Behind a motor's rotor this part seats the floating rear ball bearing, 8 × 22 × 7 mm, under 20 N radially and a 30 N forward push from a spring and shim 1.7 mm thick, and it carries and cools a circuit board; 20,000 a year are needed. Distances run rearward from the bearing's front, angles from the right with 90° up: the housing's 59 mm seat starts at a step at 3 mm, and ahead of it the bore is 56.6 mm with a 3 mm rib at 270° reaching in to radius 27. The board's front, at 17 mm, takes M3 screws on radius 22 at 30°, 150° and 270° and bears pairs of transistors, 1 mm high, on radius 17 at 90°, 210° and 330°, with 3.7 mm insulated pins passing on radius 23.2, and a 20 mm magnet wheel turns at 12.4 to 14.9 mm, on a holder whose 16 mm flange starts at 11.2 mm and whose 13 mm neck reaches forward to 7.7 mm.

The part is bearing seat, heat sink and board mount in one, so it is aluminium, and its posts and ribs make it a die casting. The rim, 58.97 mm, and the bearing seat are turned in one holding to keep the bearing on the housing's axis. A 55.8 mm nose passes into the narrower bore, notched for the rib, and the shoulder behind it stops on the step. The spring pushes the carrier back off that step with 30 N, and the rim has 0.03 mm of play in the housing, so it is glued in with retaining compound.

The seat is 22.02 mm, so that the outer ring can slide. It is deep enough for bearing, spring and shim, and ends at a 1.8 mm web. Six ribs of 1.6 mm tie the seat's tube to the rim.

Three posts reach the board. Under each pair of transistors a milled flat ends 1.2 mm short of them, so a 1.5 mm soft pad is squeezed by 0.3 mm. Three higher flats cool the board itself. The pins enter 5.6 mm funnels that lead to 4 mm holes, because they must find their way unseen. A 23 mm recess clears the wheel by 1.5 mm, and a 15 mm hole in the web clears the holder's neck by 1 mm.

The part in CadQuery (millimetres):

```python
"""Carrier. Floating seat for a 608 bearing.

z = 0 is the carrier's front, 0.5 mm ahead of the bearing's front, and z points rearward; seen from behind, x points right and y up.
A size that ends in _AT is a depth behind the motor's mounting face, where the bearing's front lies at 108.
"""

import math
import cadquery as cq

SINK = 0.25  # a countersink's width beyond its thread
LEAD_IN = 0.5
STOCK = 0.5  # on the machined faces of die castings
DRAFT_OUT, DRAFT_IN, CAST_R = 3, 3, 0.5
KEY_W = 3
KEY_PLAY = 0.3
CARRIER_SEAT_D = 59
REAR_BEARING = (8, 22, 7)  # 608
REAR_BEARING_AT, FLOAT_PLAY = 108, 0.02
WAVE_H = 1.2
SHIM_T = 0.5
CARRIER_AT, CARRIER_L, CARRIER_PLATE, CARRIER_PLAY = 107.5, 13.5, 3, 0.03
NOSE_D, NOSE_L, SKIRT_BORE = 55.8, 3.5, 52.2
GRIP_D, GRIP_L = 58, 4
TUBE_D, WEB_T, WEB_HOLE, RECESS_D = 27, 1.8, 15, 23
CARRIER_RIBS, CARRIER_RIB = 6, 1.6
POST_D, POST_R, POST_THREAD = 6.4, 22, 3
FLAT_R, FLAT_L, FLAT_W = 17, 6, 9.5
COOLER_R, COOLER_ANGLES = 22.6, (2, 122, 242)  # higher flats, which cool the drive board's copper
PAD_T, PAD_SQUEEZE = 1.5, 0.3
PHASE_ANGLES, POST_ANGLES = (90, 210, 330), (30, 150, 270)
PIN_R = 23.2
PIN_WAY, PIN_FUNNEL_D = 4, 5.6
DRIVE_AT = 125
FET = (3.3, 3.3, 1)
SEAT_DEPTH = REAR_BEARING_AT - CARRIER_AT + REAR_BEARING[2] + WAVE_H + SHIM_T
POST_TOP = DRIVE_AT - CARRIER_AT
FLAT_TOP = POST_TOP - FET[2] - PAD_T + PAD_SQUEEZE
COOLER_TOP = POST_TOP - PAD_T + PAD_SQUEEZE


def tan(degrees):
    return math.tan(math.radians(degrees))


def turn(x, y, degrees):
    c, s = math.cos(math.radians(degrees)), math.sin(math.radians(degrees))
    return x * c - y * s, x * s + y * c


POSTS = [turn(POST_R, 0, a) for a in POST_ANGLES]
PINS = [turn(PIN_R, 0, a) for a in PHASE_ANGLES]


def section(points):
    """Half a section through the axis, from (radius, z) points."""
    return cq.Workplane("XZ").polyline(points).close()


def edges_at(part, z):
    return part.edges().filter(lambda e: all(abs(e.positionAt(t).z - z) < 0.001 for t in (0, 0.3, 1)))


CARRIER_R, SEAT_R = (CARRIER_SEAT_D - CARRIER_PLAY) / 2, (REAR_BEARING[1] + FLOAT_PLAY) / 2
CARRIER_RIM_LINE = [
    (NOSE_D / 2 - 0.3, 0), (NOSE_D / 2, 0.3), (NOSE_D / 2, NOSE_L), (CARRIER_R - 0.3, NOSE_L), (CARRIER_R, NOSE_L + 0.6), (CARRIER_R, CARRIER_L - GRIP_L),
]
FLATS = [(FLAT_R, PHASE_ANGLES, FLAT_TOP), (COOLER_R, COOLER_ANGLES, COOLER_TOP)]
CARRIER_SEAT_LINE = [(SEAT_R + LEAD_IN, 0), (SEAT_R, LEAD_IN), (SEAT_R, SEAT_DEPTH), (WEB_HOLE / 2, SEAT_DEPTH), (WEB_HOLE / 2, SEAT_DEPTH + WEB_T)]


def carrier_casting():
    """The carrier as it leaves the die, parted at the step in its rim."""
    plate_z, part_z, rim_r, web_z = CARRIER_L - CARRIER_PLATE, CARRIER_L - GRIP_L + STOCK, CARRIER_R + STOCK, SEAT_DEPTH + WEB_T
    lean = tan(DRAFT_IN)
    casting = section([
        (SEAT_R - STOCK + 0.2, 0), (TUBE_D / 2, 0), (TUBE_D / 2 + plate_z * lean, plate_z), (SKIRT_BORE / 2 - plate_z * lean, plate_z), (SKIRT_BORE / 2, 0),
        (NOSE_D / 2 + 0.3, 0), (NOSE_D / 2 + STOCK, NOSE_L - STOCK), (rim_r - 0.2, NOSE_L - STOCK), (rim_r, part_z),
        (GRIP_D / 2 + STOCK, part_z), (GRIP_D / 2 + 0.3, CARRIER_L), (RECESS_D / 2, CARRIER_L), (RECESS_D / 2 - 0.2, web_z),
        (WEB_HOLE / 2 - 0.3, web_z), (WEB_HOLE / 2 - STOCK, SEAT_DEPTH - STOCK), (SEAT_R - STOCK - 0.25, SEAT_DEPTH - STOCK),
    ]).revolve(360, (0, 0, 0), (0, 1, 0))
    casting = edges_at(casting, plate_z).fillet(1)

    ribs = (
        cq.Workplane("XY", origin=(0, 0, NOSE_L))
        .polarArray((TUBE_D + SKIRT_BORE) / 4, 0, 360, CARRIER_RIBS)
        .rect((SKIRT_BORE - TUBE_D) / 2 + 1, CARRIER_RIB)
        .extrude(plate_z - NOSE_L + 0.5, taper=-DRAFT_IN)
    )
    casting = casting.union(ribs)

    post_h = POST_TOP + STOCK - CARRIER_L
    post = cq.Solid.makeCone(POST_D / 2 + post_h * lean, POST_D / 2, post_h)
    posts = cq.Workplane("XY", origin=(0, 0, CARRIER_L)).pushPoints(POSTS).eachpoint(lambda loc: post.moved(loc), True)
    casting = casting.union(posts)  # posts for the drive board

    for r, angles, top in FLATS:  # raised flats that cool the MOSFETs and the board
        height = top + STOCK - CARRIER_L
        spread = height * tan(2 * DRAFT_IN)
        foot = cq.Sketch().rect(FLAT_L + 2 * spread, FLAT_W + 2 * spread).vertices().fillet(1 + spread)
        head = cq.Sketch().rect(FLAT_L, FLAT_W).vertices().fillet(1)
        flat = (
            cq.Workplane("XY", origin=(r, 0, CARRIER_L))
            .placeSketch(foot, head.moved(cq.Location(cq.Vector(0, 0, height))))
            .loft()
        )
        for a in angles:
            casting = casting.union(flat.rotate((0, 0, 0), (0, 0, 1), a))
    casting = edges_at(casting, CARRIER_L).filter(lambda e: e.Length() < math.pi * RECESS_D / 2).fillet(CAST_R)

    notch = (  # notch for the housing's rib
        cq.Workplane("XY", origin=(0, -NOSE_D / 2, NOSE_L))
        .rect(KEY_W + KEY_PLAY, 6)
        .extrude(-NOSE_L, taper=-DRAFT_OUT)
    )
    casting = casting.cut(notch)

    mouth, throat = PIN_FUNNEL_D / 2, PIN_WAY / 2 - STOCK
    funnel = section([
        (0, 0), (mouth + plate_z * lean, 0), (mouth, plate_z), (throat, plate_z + mouth - throat), (0, plate_z + mouth - throat),
    ]).revolve(360, (0, 0, 0), (0, 1, 0))
    for x, y in PINS:  # funnels that lead the phase pins in
        casting = casting.cut(funnel.translate((x, y, 0)))
    return casting


machined = section([
    *CARRIER_RIM_LINE, (GRIP_D / 2, CARRIER_L - GRIP_L), (GRIP_D / 2, POST_TOP), (WEB_HOLE / 2, POST_TOP), *reversed(CARRIER_SEAT_LINE),
]).revolve(360, (0, 0, 0), (0, 1, 0))
carrier = carrier_casting().intersect(machined, clean=True)

for r, angles, top in FLATS:
    carrier = carrier.cut(
        cq.Workplane("XY", origin=(0, 0, top))
        .polarArray(r, angles[0], 360, len(angles))
        .rect(FLAT_L + STOCK, FLAT_W + STOCK)
        .extrude(STOCK)
    )

carrier = (
    carrier.copyWorkplane(cq.Workplane("XY", origin=(0, 0, POST_TOP)))
    .pushPoints(POSTS)
    .cskHole(POST_THREAD, POST_THREAD + 2 * SINK, 90)
    .pushPoints(PINS)
    .hole(PIN_WAY)
)

result = carrier
```
